A robotic hand's hard palm cover needs a soft, grippy surface below the four fingers, where held objects press.

Datum: the cover's flat face, x toward the little finger, y toward the fingertips, origin at the wrist.

- It lies in a recess 0.75 mm deep, whose edge runs 0.2 mm outside this line, with its corners rounded by 1, 2, 3, 3, 2, 3, 2, 1, 4, 3 and 4 mm in turn: (-34.3, 103), (-19.4, 106.2), (-15.8, 110.8), (0.8, 110.8), (3.8, 106.5), (19.3, 103.6), (22, 99), (39.6, 95.2), (39.6, 65.5), (24.4, 41.3), (-30.9, 84).
- The fingers' roots are at about x -29, -7, 14 and 34.
- A cover screw at (-8.6, 102.8), in a 5.4 mm recess tilted 5 degrees to the face, must stay reachable.
- Objects must not slide, and no edge may catch them.
- 30 a year.

The pad has to be soft, shaped and cheap to tool, so I press it from rubber in a simple mould. It follows the given line, which leaves 0.2 mm all round in the recess, and sinks 0.7 mm into it. Away from the fingers it stands 0.8 mm proud, so it is 1.5 mm thick there, and a 0.6 mm blend leaves no sharp outer rim to catch.

Four low swells rise toward the fingers' roots, as on a human palm: 1.3 and 1.4 mm under index and middle, 0.7 mm under ring and little. Objects meet these first. Eleven round dimples, 0.6 mm deep, break up the smooth surface for grip, and leave at least 0.9 mm of rubber below them.

A 5.6 mm hole, tilted with the screw's axis, lets head and driver through, so the cover comes off with the pad in place. Its mouth lies 2.2 mm proud, at the crest of the middle finger's swell, where objects would catch on a square edge. So it is rounded by 0.6 mm, like the outer rim.

CAD program (CadQuery, mm):

```python
"""Upper pad."""

from math import cos, exp, radians, sin
import cadquery as cq

PALM_Y = -15
PALM_TILT = 5
PALM_SCREWS = [(-8.6, -13, 102.8), (0, -17.3, 11.2)]  # under the head; in the hand's axes, y to its back and z to the fingertips
RECESS_D = 5.4
PAD_SINK, PAD_EDGE, PAD_BLEND, DIMPLE_R, DIMPLE_DEPTH = 0.7, 0.8, 0.6, 1.3, 0.6
UPPER_PAD = [(-34.3, 103, 1), (-19.4, 106.2, 2), (-15.8, 110.8, 3), (0.8, 110.8, 3), (3.8, 106.5, 2), (19.3, 103.6, 3), (22, 99, 2), (39.6, 95.2, 1), (39.6, 65.5, 4), (24.4, 41.3, 3),
             (-30.9, 84, 4)]
UPPER_SWELLS = [(-26, 99, 1.3, 7), (-7.5, 105, 1.4, 7), (13, 100, 0.7, 6), (31, 91, 0.7, 6)]  # under the fingers: x, y, height, spread
UPPER_DIMPLES = [(-30.7, 100.6), (-20.3, 102.7), (-12.7, 107), (-2.2, 107.2), (6, 102.7), (17, 100.5), (26.3, 95.1), (36.6, 92.4), (-23.5, 92.7), (9.8, 92.5), (29.3, 84.7)]
PALM_FACE = cq.Plane(
    origin=(0, PALM_Y, 0),
    xDir=(cos(radians(PALM_TILT)), sin(radians(PALM_TILT)), 0),
    normal=(sin(radians(PALM_TILT)), -cos(radians(PALM_TILT)), 0),
)


def height(x, y):
    return PAD_EDGE + sum(h * exp(-((x - x0) ** 2 + (y - y0) ** 2 / 2) / s ** 2) for x0, y0, h, s in UPPER_SWELLS)


screws = PALM_SCREWS[:1]

cushion = (
    cq.Workplane("XY")
    .workplane(offset=-PAD_SINK)
    .polyline([c[:2] for c in UPPER_PAD])
    .close()
    .extrude(10)
)
for u, v, r in UPPER_PAD:
    cushion = cushion.edges("|Z").edges(cq.selectors.NearestToPointSelector((u, v, 0))).fillet(r)

box = cushion.val().BoundingBox()
xs, ys = ([low - 3 + (high - low + 6) * k / 24 for k in range(25)] for low, high in ((box.xmin, box.xmax), (box.ymin, box.ymax)))
top = cq.Face.makeSplineApprox([[cq.Vector(x, y, height(x, y)) for x in xs] for y in ys], tol=0.02)
cushion = cushion.cut(cq.Workplane(obj=cq.Solid.extrudeLinear(top, cq.Vector(0, 0, 12))))

for x, y, z in screws:  # cut before the blend, which rounds their mouths too
    room = cq.Workplane("XZ", origin=(x, 0, z)).circle((RECESS_D + 0.2) / 2).extrude(30)
    cushion = cushion.cut(cq.Workplane(obj=PALM_FACE.toLocalCoords(room.val())))

cushion = cushion.faces("%BSPLINE").edges().fillet(PAD_BLEND)

dimples = (
    cq.Workplane("XY")
    .pushPoints([(x, y, height(x, y) + DIMPLE_R - DIMPLE_DEPTH) for x, y in UPPER_DIMPLES])
    .sphere(DIMPLE_R)
)

result = cushion.cut(dimples)
```
